A robot's lower arm straddles its turret. On one side a reducer carries the joint; on the other this part carries a ball bearing, and cables pass through its middle.

Datum: the seat on the arm's cheek, positive outward, mm.
- Cheek: 8 thick with a 94 H7 bore, six M4 threads on a 102 circle, and a recess 111 across round the seat.
- Bearing: 70 × 90 × 10. Its inner ring sits on this part, from -10 to -20, and its outer ring slides in the turret.
- The turret's face is at -10. Nothing but the inner ring may touch what turns.
- Clear way for cables and their plugs: at least 55 across, with no sharp edges.
- Load: up to 7.3 kN across the axis if the robot hits its base stop at full speed, and 0.1 kN along it from a spring washer.
- 600 a year.

Everything here is round and has to run true, so the hub is turned from 6061-T6 tube and then drilled.

A 4 mm flange, 110 mm across, lies in the cheek's recess under six M4 screws. Behind it a 93.97 mm pilot, 7.5 mm long, centres the hub without reaching through the 8 mm cheek. The body then steps down to a 73 mm shoulder that touches only the bearing's inner ring, and to a 70.01 mm spigot for a light press fit.

The bore is 64 mm, which leaves a 3 mm wall under the bearing. Its section is 631 mm², so 7.3 kN gives an average shear of 12 MPa and about twice that at the peak, far below what the alloy stands. Both ends of the bore are broken by 1 to 2 mm, so the cables don't rub on an edge.

The model, in OpenSCAD:

```openscad
// L hub.

$fn = 180;

CLEAR = 4.5;  // M4
LEAD_IN = 0.5;
PLAY = 0.03;  // off the diameter of a pilot

// reducer
od = 110;
pcd = 102;
pilot_d = 94;
pilot_depth = 8;

// bearing 6814
bore = 70;
width = 10;

HUB_FLANGE = 4;
HUB_BOLTS = 6;
HEAD_HALF = 51;
CHEEK_SEAT = 61;
HUB_REACH = CHEEK_SEAT - HEAD_HALF;

eps = 0.01;

// z = 0 is the face that bears on the cheek; the spigot carries the bearing's inner ring
module hub_profile() {
    pilot = (pilot_d - PLAY) / 2;
    spigot = bore / 2 + 0.005;
    inside = bore / 2 - 3;
    collar = bore / 2 + 1.5;
    shoulder = -HUB_REACH;
    end = shoulder - width;
    pilot_end = 0.5 - pilot_depth;
    rim = od / 2;
    edge = 1;
    mouth = 2;

    polygon([
        [inside, end + edge],
        [inside + edge, end],
        [spigot - LEAD_IN, end],
        [spigot, end + LEAD_IN],
        [spigot, shoulder],
        [collar, shoulder],
        [collar, pilot_end],
        [pilot - LEAD_IN, pilot_end],
        [pilot, pilot_end + LEAD_IN],
        [pilot, 0],
        [rim, 0],
        [rim, HUB_FLANGE],
        [inside + mouth, HUB_FLANGE],
        [inside, HUB_FLANGE - mouth]
    ]);
}

module screw_holes() {
    for (k = [0 : HUB_BOLTS - 1])
        rotate([0, 0, (k + 0.5) * 360 / HUB_BOLTS])
            translate([pcd / 2, 0, -eps])
                cylinder(d = CLEAR, h = HUB_FLANGE + 2 * eps);
}

difference() {
    rotate_extrude() hub_profile();
    screw_holes();
}
```
